- Small push key in the foot of a blind drive. The user presses it to store the blind's end positions.
- Opening: a round-ended slot 7.2 x 3.6 through the bottom wall. Depths run inward from the foot's rim: the wall's face is at 0.7, its inner side at 2.77.
- Behind it, on the same axis, a switch plunger starts at 4.07 and travels 0.25 at 3 N.
- The key must not fall out, nor stand beyond the rim.
- It is dropped in from inside, before the switch is fitted.
- Indoors, -20 to 55 °C, V-0 plastic. 100,000 a year.

The key is a plain moulding in V-0 ABS, 6.8 x 3.2 at its flange, which leaves at least 0.2 of play all round in its slot. Its outer edge is rounded by 0.5.

A flange 1 mm wider on every side and 1 mm thick stops it from falling out. Resting on the wall's inner side, it ends at 3.77. That leaves 0.3 before the plunger, so tolerances can't hold the switch pressed.

The outer face lies at 0.1: 0.6 proud of the wall for a fingertip, yet inside the rim. The full stroke is 0.3 + 0.25 = 0.55, which takes the face to 0.65, nominally still just above the wall, so a fingertip can complete the press.

The mould parts at the front of the flange and needs no slide. Straight sides, 2.67 long, would scrape along the steel as each of the 100,000 keys a year leaves the mould. So they have 1° of draft, narrowing away from the parting line, which takes 0.05 off each side at the outer face.

The part in build123d (millimetres):

```python
"""Set key."""

import functools
import math
from build123d import *

RIM = 35  # back edge of the drive's side walls, measured from its front
DRAFT = 0.6
FLOOR = 2.5  # inner face of the bottom wall at that back edge, measured from the foot's rim
PORT_DEPTH = 9  # the slot's axis, measured from the drive's front
SET_W, SET_T, SET_FACE = 6.8, 3.2, 0.1
SET_FLANGE, SET_FLANGE_T = 1, 1
SET_DRAFT = 1  # of the sides between flange and outer face


def slope(degrees):
    return math.tan(math.radians(degrees))


def depth(z):
    return Plane.XY.offset(z)


def floor_at(z):
    """Height of the bottom wall's drafted inner face."""
    return FLOOR + (RIM - z) * slope(DRAFT)


@functools.cache
def make_set_key():
    """Z runs inward from the foot's rim."""
    shoulder = floor_at(PORT_DEPTH)
    with BuildSketch() as section:
        SlotOverall(SET_W, SET_T)
    with BuildPart() as key:
        # The sides narrow from the parting line at the flange to the outer face
        body = extrude(section.sketch, shoulder - SET_FACE, taper=SET_DRAFT, mode=Mode.PRIVATE)
        add(Pos(Z=shoulder) * body.mirror(Plane.XY))
        fillet(key.edges().group_by(Axis.Z)[0], 0.5)
        with BuildSketch(depth(shoulder)):
            SlotOverall(SET_W + 2 * SET_FLANGE, SET_T + 2 * SET_FLANGE)
        extrude(amount=SET_FLANGE_T)
    return key.part


result = make_set_key()
```
